This plate is the backbone of a 650 g racing drone. Datum: the middle of the front board stack; x to the left, y aft, in mm.

- Below: four arms, 14 wide, their axes through (±14.5, ±30) and swept 26° outward. Each has an M3 screw 7.8 outboard along its axis and another at (±6.2, ±30).
- Above: posts on M3 screws at (±14.5, ±30) and (±12.5, 83.5).
- Boards: M3 on 30.5 squares centred at y = 0 and y = 59; smaller boards use 20 squares.
- The arm screws and the front stack's screws need metal threads at this plate.
- A battery plug lies against the left edge, from x = 19.5, and is tied on at y = 61.
- Load: 14 N upward at each motor, at (±91, ±67).
- Dry outdoor use; low cost; 150 a year.

Arms, keel, posts and boards bolt to this plate, but all the joints lie in one plane, so a flat sheet does it: phenolic laminate, drilled and routed in one set-up.

Thickness follows from the arms' bending. At the front pair, the strip between the nearest slot and the plate's edge keeps 15 mm of width beside the nut holes. One arm puts 14 x 84.7 = 1,190 N mm into it, which is 53 MPa at 3 mm and 119 MPa at 2 mm. The laminate breaks near 100 MPa, so it is 3 mm.

Ears follow each arm 13 mm out from its post and support it beyond its outer screw. Between the ears and beside the plug the plate is 39 mm wide, which leaves the plug its place at the edge.

Twelve 4.2 mm holes take M3 press nuts for the metal threads, and ten of 3.2 mm pass screws. A 17 x 15.5 mm window under the rear board lets the plug's tie through. Three cross slots save weight.

The part in CadQuery (millimetres):

```python
"""Floor plate."""

from math import cos, radians, sin, tan
import cadquery as cq

FLOOR_T = 3
POST_X = 14.5
POST_Y = 30
TAIL_POST_X, TAIL_POST_Y = 12.5, 83.5
KEEL_SCREW_X = 6.2
ARM_SWEEP = 26
ARM_WIDTH = 14
ARM_SCREW_U, EAR_U = 7.8, 13  # along the arm from the post: outer screw, end of the floor plate's ear
ROOT_OUTER_Y = 36.5
M3_CLEAR = 3.2
PRESS_NUT_HOLE = 4.2
FLOOR_HALF = 19.5
STACK_PITCH, SMALL_PITCH = 30.5, 20  # standard 30.5 x 30.5 and 20 x 20 board mounts
VTX_Y, VTX_WINDOW_W = 59, 17
TIE_HOLE_X = 5.3
CORNERS = [(1, -1), (-1, -1), (-1, 1), (1, 1)]  # front left, front right, rear right, rear left


def on_arm(u, v=0):
    """The place in plan that lies u along the rear left arm from its post, and v aft of its axis."""
    a = radians(ARM_SWEEP)
    return POST_X + u * cos(a) - v * sin(a), POST_Y + u * sin(a) + v * cos(a)


def arm_edge(v, x=None, y=None):
    """Where the arm's edge at v reaches that x or y."""
    a, (x0, y0) = radians(ARM_SWEEP), on_arm(0, v)
    return on_arm((x - x0) / cos(a) if y is None else (y - y0) / sin(a), v)


def four(x, y, centre_y=0):
    return [(sx * x, centre_y + sy * y) for sx, sy in CORNERS]


def both_sides(half):
    """Corners (x, y, radius) of one side, followed by their mirror images."""
    return half + [(-x, y, r) for x, y, r in reversed(half) if x]


def outline(corners, plane="XY"):
    """A closed wire through corners (x, y, radius)."""
    points = [cq.Vector(x, y) for x, y, _ in corners]
    arcs = []
    for i, (_, _, r) in enumerate(corners):
        p = points[i]
        back = (points[i - 1] - p).normalized()
        ahead = (points[(i + 1) % len(points)] - p).normalized()
        setback = r / tan(back.getAngle(ahead) / 2)
        arcs.append((p + back * setback, p + ahead * setback))

    wire = cq.Workplane(plane).moveTo(arcs[-1][1].x, arcs[-1][1].y)
    for start, end in arcs:
        wire = wire.lineTo(start.x, start.y).tangentArcPoint((end.x, end.y), relative=False)
    return wire.close()


ARM_SCREWS = four(*on_arm(ARM_SCREW_U))
KEEL_SCREWS = four(KEEL_SCREW_X, POST_Y)
MAIN_POSTS = four(POST_X, POST_Y)
TAIL_POSTS = [(TAIL_POST_X, TAIL_POST_Y), (-TAIL_POST_X, TAIL_POST_Y)]
STACK_HOLES = four(STACK_PITCH / 2, STACK_PITCH / 2)
VTX_HOLES = four(STACK_PITCH / 2, STACK_PITCH / 2, VTX_Y)
PRESS_NUTS = ARM_SCREWS + KEEL_SCREWS + STACK_HOLES

half = ARM_WIDTH / 2
ear = [(*on_arm(EAR_U, half), 4), (*on_arm(EAR_U, -half), 4), (*arm_edge(-half, x=FLOOR_HALF), 6)]
rear = [(6, 86, 3), (9, 89.5, 3), (15, 89.5, 4), (FLOOR_HALF, 76, 20), (FLOOR_HALF, 51, 25)]
front = [(x, -y, r) for x, y, r in reversed(ear)] + [(arm_edge(half, y=ROOT_OUTER_Y)[0], -ROOT_OUTER_Y, 20)]

vtx_window = (
    cq.Workplane("XY")
    .box(VTX_WINDOW_W, 15.5, FLOOR_T, centered=(True, True, False))
    .edges("|Z")
    .fillet(4)
    .translate((0, VTX_Y, 0))
)

result = (
    outline(both_sides(rear + ear + front))
    .extrude(FLOOR_T)
    .pushPoints(MAIN_POSTS + TAIL_POSTS + VTX_HOLES)
    .circle(M3_CLEAR / 2)
    .cutBlind(FLOOR_T)
    .pushPoints(PRESS_NUTS)
    .circle(PRESS_NUT_HOLE / 2)
    .cutBlind(FLOOR_T)
    .pushPoints(four(SMALL_PITCH / 2, SMALL_PITCH / 2, VTX_Y) + four(SMALL_PITCH / 2, SMALL_PITCH / 2))
    .circle(1.3)
    .cutBlind(FLOOR_T)
    .pushPoints([(0, 43.5), (0, 15), (0, -15)])
    .slot2D(15, 5.5)
    .cutBlind(FLOOR_T)
    .pushPoints([(TIE_HOLE_X, 76), (-TIE_HOLE_X, 76)])
    .slot2D(6, 3, 90)
    .cutBlind(FLOOR_T)
    .cut(vtx_window)
)
```
